Cover for the front half of an indoor robot's base; 250 a year. Datum: floor under the drive axle's middle, x across, y rearward, z up.
- Chassis plate, z 36 to 41: 442 wide, front at y −264, bow R496, corners R86. It takes the cover's bumps (100 kg robot, 1.2 m/s).
- Fixing: four ABS blocks with M4 inserts, glued inside the skirt at z 41 to 53 and screwed from below through the plate, at (±210, −118) and (±42, −251).
- Rear cover: starts at y 61.5; 450 wide at z 36, top at z 236, draft 1°.
- Laser scanner above: stay below z 187 ahead of y −60. Cabin underside: z 240.
- A wall behind the scanner dips through the cover's top to z 172: 201 wide, front at y −151, corners R23, sides running back to y 20.
- Tyres: 165 diameter at y 0, outer faces x ±212, rising 8.
- Front wheels: 100 diameter at (±85, −200), in notches that cut through the plate's front edge from x 56 to 114 on each side.
- Two depth cameras, 72 × 14, fronts at (±52, −219, 155), turned out 18°.
- Range sensor: 10 mm nose at (0, −239, 155), tilted up 6°.
- Touch strip outside: its plug needs a 10 mm pass at front middle, z 61.

At 250 a year a large injection tool doesn't pay, so this is vacuum-formed ABS, made in one with the rear cover and parted from it. Both then share one outline. The wall is 3 mm with 1° of draft.

Forming leaves the skirt uneven just where the plate and the blocks sit. Its lowest 18 mm is therefore routed upright, 2.9 in from the outline. That leaves 1.1 mm to the plate's edge, which backs the skin in a bump. Ahead of the front wheels the plate is notched and backs nothing: the skin can give only 5 mm there before it rubs on a wheel, so check that both turn freely after a hard bump.

The top lies at z 180 under the scanner. From y −60 to 25 it ramps up to 236 to meet the rear cover. An opening 214 wide from y −155 clears the dipping wall by 4 in front and 6 at the sides.

The cameras look out of a V-shaped recess whose faces turn out 18° and lean back 6°, so nothing juts out. Each face has a 70 × 14 window. The sensor's nose gets a 10.4 hole at the V's middle.

The part in FreeCAD (millimetres):

```python
"""Front shell."""

import math
import FreeCAD as App
import Part
from FreeCAD import Vector

SIDES = (1, -1)  # the robot's left (+x), then its right
UP = Vector(0, 0, 1)


def sin(degrees):
    return math.sin(math.radians(degrees))


def cos(degrees):
    return math.cos(math.radians(degrees))


def tan(degrees):
    return math.tan(math.radians(degrees))


HALF_W, HALF_D, BOW_R, CORNER_R = 225, 268, 500, 90
DRAFT = 1  # on formed and moulded walls
BOW_Y = BOW_R - HALF_D
BASE_Z, SHELF_Z, BASE_TOP, BASE_EDGE_R, BASE_WALL = 36, 180, 236, 11, 3
RAMP_FROM, RAMP_TO, RAMP_R = -60, 25, 80
SPLIT_Y = 60
SCOOP_Z, SCOOP_APEX, SCOOP_X, SCOOP_VEE, SCOOP_LEAN, SCOOP_FLANK = 132, -244, 112, 18, 6, 35
DEPTH_Z = 155
DEPTH_ALONG = 56
DEPTH_WINDOW = (70, 14)
RANGE_D = 10
DEPTH_APEX = SCOOP_APEX + (DEPTH_Z - SCOOP_Z) * tan(SCOOP_LEAN) / cos(SCOOP_VEE)
THROAT_X, THROAT_Y, THROAT_R = 107, -155, 26  # the front shell's opening round the slot wall
BUMPER_Z = 38
BUMPER_H = 46
RIBBON_PASS = 10
RIBBON_Z = BUMPER_Z + BUMPER_H / 2
LAND, LAND_H = 2.9, 18
WINDOW_PLAY = 0.4


def at(point, z, x=Vector(1, 0, 0)):
    """A place whose z axis points along z."""
    return App.Placement(point, App.Rotation(x, z.cross(x), z, "ZXY"))


def on_bow(end, angle, z, inset=0, lean=0):
    """A place on the front (end -1) or rear (end 1) bow, its z axis out of the wall and its y axis up."""
    out = Vector(sin(angle), end * cos(angle), 0)
    return at(Vector(0, -end * BOW_Y, z) + out * (BOW_R - inset), out * cos(lean) + UP * sin(lean), UP.cross(out))


def on_vee(side, lean=0):
    """The middle of a depth camera's window in the scoop."""
    along = Vector(side * cos(SCOOP_VEE), sin(SCOOP_VEE), 0)
    out = Vector(side * sin(SCOOP_VEE), -cos(SCOOP_VEE), 0)
    return at(Vector(0, DEPTH_APEX, DEPTH_Z) + along * DEPTH_ALONG, out * cos(lean) + UP * sin(lean), along * side)


def plan(inset=0, z=0):
    """The robot's outline from above: straight sides, bowed ends, round corners."""
    w, d, r = HALF_W - inset, HALF_D - inset, CORNER_R - inset
    # The middle of a round corner, and where the corner runs into the bow
    x = HALF_W - CORNER_R
    y = math.sqrt((BOW_R - CORNER_R) ** 2 - x ** 2) - BOW_Y
    angle = math.atan2(y + BOW_Y, x)
    bow_x, bow_y = x + r * math.cos(angle), y + r * math.sin(angle)
    mid_x, mid_y = x + r * math.cos(angle / 2), y + r * math.sin(angle / 2)
    outline = [
        Part.LineSegment(Vector(w, -y, z), Vector(w, y, z)),
        Part.Arc(Vector(w, y, z), Vector(mid_x, mid_y, z), Vector(bow_x, bow_y, z)),
        Part.Arc(Vector(bow_x, bow_y, z), Vector(0, d, z), Vector(-bow_x, bow_y, z)),
        Part.Arc(Vector(-bow_x, bow_y, z), Vector(-mid_x, mid_y, z), Vector(-w, y, z)),
        Part.LineSegment(Vector(-w, y, z), Vector(-w, -y, z)),
        Part.Arc(Vector(-w, -y, z), Vector(-mid_x, -mid_y, z), Vector(-bow_x, -bow_y, z)),
        Part.Arc(Vector(-bow_x, -bow_y, z), Vector(0, -d, z), Vector(bow_x, -bow_y, z)),
        Part.Arc(Vector(bow_x, -bow_y, z), Vector(mid_x, -mid_y, z), Vector(w, -y, z)),
    ]
    return Part.Wire([g.toShape() for g in outline])


def drafted(z_true, z_wide, z_narrow, inset):
    """The plan as a prism with draft, true to size at z_true."""
    return Part.makeLoft([plan(inset + (z - z_true) * tan(DRAFT), z) for z in (z_wide, z_narrow)], True, True)


def across(points, reach=300):
    """A side view (y, z), drawn right through the robot."""
    corners = [Vector(-reach, y, z) for y, z in points]
    return Part.Face(Part.makePolygon(corners + corners[:1])).extrude(Vector(2 * reach, 0, 0))


def heights(shape):
    return [v.Z for v in shape.Vertexes]


def rim_of(part, above):
    """The edges where the outer wall meets the top."""
    outer = [f for f in part.Faces if min(heights(f)) < above]
    return [e for f in outer for e in f.Edges if min(heights(e)) > above]


def scoop_edges(slab):
    return [e for e in slab.Edges if abs(e.CenterOfMass.x) < 250 and -295 < e.CenterOfMass.y < -150]


def steep_edges(slab):
    return [e for e in scoop_edges(slab) if max(heights(e)) - min(heights(e)) > 20]


def base_form(inset=0):
    shelf, top = SHELF_Z - inset, BASE_TOP - inset
    step = inset * (math.hypot(RAMP_TO - RAMP_FROM, BASE_TOP - SHELF_Z) - RAMP_TO + RAMP_FROM) / (BASE_TOP - SHELF_Z)
    slab = across([(-300, 0), (300, 0), (300, top), (RAMP_TO + step, top), (RAMP_FROM + step, shelf), (-300, shelf)])
    for y, z, r in ((RAMP_FROM, shelf, RAMP_R + inset), (RAMP_TO, top, RAMP_R - inset)):
        corner = Vector(0, y + step, z)
        edge = min(slab.Edges, key=lambda e: e.CenterOfMass.distanceToPoint(corner))
        slab = slab.makeFillet(r, [edge])
    # The scoop that the depth cameras look out of: a V in plan, with sloping flanks
    sections = []
    for z in (SCOOP_Z - inset, SHELF_Z + 10):
        x = SCOOP_X + (z - SCOOP_Z) / tan(SCOOP_FLANK) + inset / sin(SCOOP_FLANK)
        apex = SCOOP_APEX + ((z - SCOOP_Z) * tan(SCOOP_LEAN) + inset / cos(SCOOP_LEAN)) / cos(SCOOP_VEE)
        y = apex + x * tan(SCOOP_VEE)
        points = [(-x, -320), (x, -320), (x, y), (0, apex), (-x, y), (-x, -320)]
        sections.append(Part.makePolygon([Vector(px, py, z) for px, py in points]))
    slab = slab.cut(Part.makeLoft(sections, True, True))
    slab = slab.makeFillet(20 + inset, [e for e in steep_edges(slab) if abs(e.CenterOfMass.x) > 1])
    slab = slab.makeFillet(50 - inset, [e for e in steep_edges(slab) if abs(e.CenterOfMass.x) < 1])
    slab = slab.makeFillet(6 + inset, [e for e in scoop_edges(slab) if max(heights(e)) < SCOOP_Z + 0.1])
    slab = slab.makeFillet(13 - inset, [e for e in scoop_edges(slab) if min(heights(e)) > shelf - 0.1])
    form = drafted(BASE_Z, BASE_Z - 5, BASE_TOP + 5, inset).common(slab)
    return form.makeFillet(BASE_EDGE_R - inset, rim_of(form, BASE_Z))


def throat():
    opening = Part.makeBox(2 * THROAT_X, 2 * HALF_D, 100, Vector(-THROAT_X, THROAT_Y, SHELF_Z - 10))
    return opening.makeFillet(THROAT_R, [e for e in opening.Edges if abs(e.Length - 100) < 0.01])


def slot(width, height, depth):
    """A slot with round ends, along x, reaching depth to each side of its plane."""
    r = height / 2
    x = width / 2 - r
    outline = [
        Part.LineSegment(Vector(-x, -r, -depth), Vector(x, -r, -depth)),
        Part.Arc(Vector(x, -r, -depth), Vector(x + r, 0, -depth), Vector(x, r, -depth)),
        Part.LineSegment(Vector(x, r, -depth), Vector(-x, r, -depth)),
        Part.Arc(Vector(-x, r, -depth), Vector(-x - r, 0, -depth), Vector(-x, -r, -depth)),
    ]
    return Part.Face(Part.Wire([g.toShape() for g in outline])).extrude(Vector(0, 0, 2 * depth))


RANGE_PLACE = at(Vector(0, DEPTH_APEX + 50 * (1 / cos(SCOOP_VEE) - 1), DEPTH_Z), Vector(0, -cos(SCOOP_LEAN), sin(SCOOP_LEAN)))
RIBBON_LEAD = on_bow(-1, 0, RIBBON_Z, (RIBBON_Z - BASE_Z) * tan(DRAFT), DRAFT)
FRONT_HOLES = [(RANGE_PLACE, RANGE_D + WINDOW_PLAY), (RIBBON_LEAD, RIBBON_PASS)]  # the second passes the ribbon switch's plug

shell = base_form().cut(base_form(BASE_WALL))
shell = shell.common(Part.makeBox(600, 300 + SPLIT_Y, 300, Vector(-300, -300, BASE_Z)))
shell = shell.cut(Part.Face(plan(LAND)).extrude(Vector(0, 0, BASE_Z + LAND_H)))
shell = shell.cut(throat())
for s in SIDES:
    shell = shell.cut(slot(*DEPTH_WINDOW, 5).transformed(on_vee(s, lean=SCOOP_LEAN).toMatrix()))
for place, d in FRONT_HOLES:
    hole = Part.makeCylinder(d / 2, 12, Vector(0, 0, -6))
    shell = shell.cut(hole.transformed(place.toMatrix()))

result = shell
Part.show(result)
```
